To let a robot turn further than once round, its end stop is pushed along by the turning lug before it blocks. Depths are from the flat top of the base. The stop slides in a recess 53 mm wide, 252 mm long and 12.5 mm deep, under a bolted cover; below that, a slot 36.4 mm wide and 182 mm long, with 8 mm corners, opens at 35 mm into the lug's passage. The lug passes at depths of 39 to 70 mm. The stop must travel 76 mm to each side and then hold 35 kN from the lug against the slot's end. It works dry, in dust, and 600 are made a year.

Travel settles the stem's length along the slot: 182 less twice 76 leaves 30 mm. Across the slot it is 36 mm, with 0.4 mm of play, and its 8 mm corners match the slot's. It reaches 57 mm deep, so 18 mm of its height meets the lug.

The lug pushes about 13 mm below the slot's lower edge, so the stop wants to tip. Its head is therefore 80 mm long in the sliding direction and 12 mm thick, and bears on the recess's ledges and the cover with 0.5 mm of play. A shorter head would tip further within that play.

At the slot's edge 35 kN on that 13 mm lever bends the stem with about 100 N/mm², and shear is 34 N/mm². C45 carries this comfortably. Head and stem are milled from one block, since a joint between them would sit just where the load turns.

The part in OpenSCAD (millimetres):

```openscad
// Trailing stop. The lug pushes it along its slot, so that the robot turns more than once round.
//
// x runs across the slot, y along it, and z up. z = 0 is the head's underside, 12.5 mm below the base's flat top.
// TOWER_TOP (that flat top) and STOP_LOW (the stem's lower end) are heights above the floor.

$fn = 96;

TOWER_TOP = 315;
STOP_STEM = [36, 30];
STOP_HEAD = [52, 80, 12];
STOP_LOW = 258;

stem_length = TOWER_TOP - STOP_HEAD[2] - 0.5 - STOP_LOW;
eps = 0.01;

module rounded_box(length, width, radius) {
    offset(r = radius)
        square([length - 2 * radius, width - 2 * radius], center = true);
}

union() {
    translate([-STOP_HEAD[0] / 2, -STOP_HEAD[1] / 2, 0])
        cube(STOP_HEAD);
    translate([0, 0, -stem_length])
        linear_extrude(height = stem_length + eps)
            rounded_box(STOP_STEM[0], STOP_STEM[1], 8);
}
```
